A gripper's wet front and dry rear meet at this plate, which also carries the drive. Stations run rearward from the collar's face; the plate's front is at 42.5, and a circuit board stands at 63.5.

- Housing: 48.4 mm bore, to be sealed.
- Gear motor behind: 22 mm case, front at 45.5, three M2 threads on a 17 mm circle at 60, 180 and 300°, 6 mm spindle through the plate.
- In front, three 6 mm posts with 4.84 × 2.6 mm spigots at radius 19, same angles. M3 cap screws from behind run through them.
- Three 4 mm rods, radius 14, at 44, 164 and 284°, held here alone. A slide and its nut run along them to within 0.5 mm of the plate.
- Two 3 mm sensor probes, radius 13.3, at 70 and 200°.
- Three M3 standoffs behind, radius 20.5, at 0, 120 and 240°.

The drive pushes and pulls with up to 90 N. We build 500 hands a year.

Seal, motor and spindle must share one axis, so their seats are turned, from 6061-T6 bar; the rest is drilled, and the plate is anodised.

It is 6 mm thick, which gives the rods 6 mm of press fit in 3.98 mm holes; they have no other support. The rim is 48.3 mm with a groove 2 mm wide and 46 mm at its bottom. A 1.5 mm cord is squeezed by 0.3 mm there.

The motor's case is centred in a recess 3 mm deep. From the front, a 10 mm seat, 2 mm deep, takes a lip seal for the spindle, and 1 mm of metal remains between the two. The M2 heads are countersunk so that nothing stands out toward the moving slide.

Each post has a 4.8 mm seat, 3 mm deep, for a press fit. Behind it a 6 mm pocket, 1.5 mm deep, seats the M3 head, which clamps on 1.5 mm of plate over a sealing washer.

The part in build123d (millimetres):

```python
"""Bulkhead."""

import math
from build123d import *

FINGERS = (0, 120, 240)
POSTS = (60, 180, 300)  # midway between the fingers
LEAD_IN = 0.3
SLIP = 0.025
PIN_GRIP = 0.02  # holes for pressed pins are reamed so much under
HOUSING_BORE = 24.2
SPIGOT_R = HOUSING_BORE - 2 * SLIP
POST_R = 19
SPACER_SEAT = 4.8
SPACER_TAIL = 2.6
M3_CLEAR = 3.4
M3_HEAD_SEAT = 6
SENSOR_D = 3
SENSOR_R = 13.3
HOME_ANGLE = 200
PROBE_ANGLE = 70
RODS = (44, 164, 284)
RODS_R = 14
RODS_D = 4
BULKHEAD_Z, MOTOR_Z, BULKHEAD_END, POST_HEAD_Z, SHAFT_HOLE, SHAFT_SEAL_D, SHAFT_SEAL_W = 42.5, 45.5, 48.5, 47, 6.6, 10, 2
SEAL_GROOVE_R = 23
SEAL_GROOVE_W = 2
BULKHEAD_SEAL_Z = 45.75
MOTOR_D = 22
MOTOR_PCR = 8.5
M2_CLEAR = 2.2
COUNTERSINK_D = 4.6
STANDOFF_R = 20.5
STUD_MOUTH = 3.5


def polar(r, angle):
    return r * math.cos(math.radians(angle)), r * math.sin(math.radians(angle))


def eased(points):
    """A profile with its chamfers worked in."""
    out = []
    for k, point in enumerate(points):
        if len(point) == 2:
            out.append(point)
            continue
        for other in (points[k - 1], points[k + 1]):
            share = point[2] / math.dist(point[:2], other[:2])
            out.append((point[0] + share * (other[0] - point[0]), point[1] + share * (other[1] - point[1])))
    return out


def half_section(*profiles):
    """The sketch to revolve: profiles of (radius, station), one after the other."""
    points = [point for profile in profiles for point in eased(profile)]
    with BuildSketch(Plane.XZ) as section:
        with BuildLine():
            Polyline(*[p for p, q in zip(points, points[1:] + points[:1]) if math.dist(p, q) > 1e-6], close=True)
        make_face()
    return section.sketch


def spots(r, angles, z=0):
    return [Location((*polar(r, a), z), (0, 0, a)) for a in angles]


UP = (Align.CENTER, Align.CENTER, Align.MIN)
DOWN = (Align.CENTER, Align.CENTER, Align.MAX)


def seal_groove(z):
    return [(SPIGOT_R, z - SEAL_GROOVE_W / 2), (SEAL_GROOVE_R, z - SEAL_GROOVE_W / 2), (SEAL_GROOVE_R, z + SEAL_GROOVE_W / 2),
            (SPIGOT_R, z + SEAL_GROOVE_W / 2)]


BULKHEAD_FRONT = [(SHAFT_HOLE / 2, BULKHEAD_Z + SHAFT_SEAL_W), (SHAFT_SEAL_D / 2, BULKHEAD_Z + SHAFT_SEAL_W), (SHAFT_SEAL_D / 2, BULKHEAD_Z, LEAD_IN),
                  (SPIGOT_R, BULKHEAD_Z, LEAD_IN), (SPIGOT_R, BULKHEAD_END)]
BULKHEAD_BACK = [(SPIGOT_R, BULKHEAD_Z), (SPIGOT_R, BULKHEAD_END, 0.4), (MOTOR_D / 2 + SLIP, BULKHEAD_END, LEAD_IN), (MOTOR_D / 2 + SLIP, MOTOR_Z), (SHAFT_HOLE / 2, MOTOR_Z)]
SPACER_FLOOR = BULKHEAD_Z + SPACER_TAIL + 0.4

with BuildPart() as bulkhead:
    revolve(half_section(eased(BULKHEAD_FRONT)[:-1], seal_groove(BULKHEAD_SEAL_Z), eased(BULKHEAD_BACK)[1:]), Axis.Z)
    for r, angles, d in ((POST_R, POSTS, M3_CLEAR), (STANDOFF_R, FINGERS, 3), (MOTOR_PCR, POSTS, M2_CLEAR), (RODS_R, RODS, RODS_D - PIN_GRIP),
                         (SENSOR_R, (HOME_ANGLE, PROBE_ANGLE), SENSOR_D + 2 * SLIP)):
        with Locations(*spots(r, angles, BULKHEAD_Z)):
            Cylinder(d / 2, BULKHEAD_END - BULKHEAD_Z, align=UP, mode=Mode.SUBTRACT)
    with Locations(*spots(POST_R, POSTS, SPACER_FLOOR)):
        Cylinder(SPACER_SEAT / 2, 5, align=DOWN, mode=Mode.SUBTRACT)
    with Locations(*spots(POST_R, POSTS, POST_HEAD_Z)):
        Cylinder(M3_HEAD_SEAT / 2, 5, align=UP, mode=Mode.SUBTRACT)
    with Locations(*spots(MOTOR_PCR, POSTS, BULKHEAD_Z)):
        Cone(COUNTERSINK_D / 2, 0, COUNTERSINK_D / 2, align=UP, mode=Mode.SUBTRACT)
    with Locations(*spots(STANDOFF_R, FINGERS, BULKHEAD_END)):
        Cone(0, STUD_MOUTH / 2, STUD_MOUTH / 2, align=DOWN, mode=Mode.SUBTRACT)

result = bulkhead.part
```
